The lift stop of a manipulator arm swivels on a pin held in a fork. You are designing the fork's inner side.

Take the pin's axis as datum. The pin is 31.92 mm in diameter. An upright steel back plate, 84 mm high and centred on the axis, has its front face 38 mm behind it; the part joins it there. Sideways there are 8.5 mm between the swivelling block and the back plate's edge.

When a lost load throws the arm against its stop, this side takes 28.5 kN, upward. That is its share of 54 kN. Indoor use, 60 a year.

28.5 kN acts 38 mm in front of a weld, in the part's own plane, so a plate on edge is the stiff and simple answer. I use 8 mm S355, which leaves 0.5 mm beside the block.

At the weld the plate uses the back plate's full 84 mm: 28,500 x 38 / (8 x 84² / 6) = 115 MPa. Toward the pin it narrows to 56 mm, with rounded corners in the change.

The hole is 32 mm and has 12 mm of metal round it. Tearing out there is the hardest case: 28,500 / (2 x 12 x 8) = 148 MPa in shear, against about 205 for this steel. Pressure on the hole is 111 MPa.

The outline is cut from plate and the hole is first drilled to 30 mm. Welding can shift the plate by more than the pin's 0.08 mm of play, so both sides of the fork are bored to 32 mm in one pass after it, and their holes line up.

The part in CadQuery (millimetres):

```python
"""Limiter ear."""

import cadquery as cq

CHEEK_FRONT = 105
LIMITER_PIVOT = (158, 1235)
LIMITER_PIN_D = 32
FORK_H = 84
FORK_R = 28
FORK_BACK_T = 15
FORK_EAR_T = 8


def fork_ear(lap, thickness):
    """From the pivot back to the fork's back plate, and on by lap."""
    neck, half, r = CHEEK_FRONT + FORK_BACK_T - LIMITER_PIVOT[0], FORK_H / 2, FORK_R
    ear = (
        cq.Workplane("XY")
        .polyline([
            (neck - lap, -half), (neck + 6, -half), (-16, -r), (r, -r),
            (r, r), (-16, r), (neck + 6, half), (neck - lap, half),
        ])
        .close()
        .moveTo(0, 0)
        .circle(LIMITER_PIN_D / 2)
        .extrude(thickness)
    )
    for x, radius in ((neck + 6, 4), (-16, 10), (r, r - 2)):
        ear = ear.edges("|Z").filter(lambda e: abs(e.Center().x - x) < 0.01).fillet(radius)
    return ear


result = fork_ear(0, FORK_EAR_T)
```
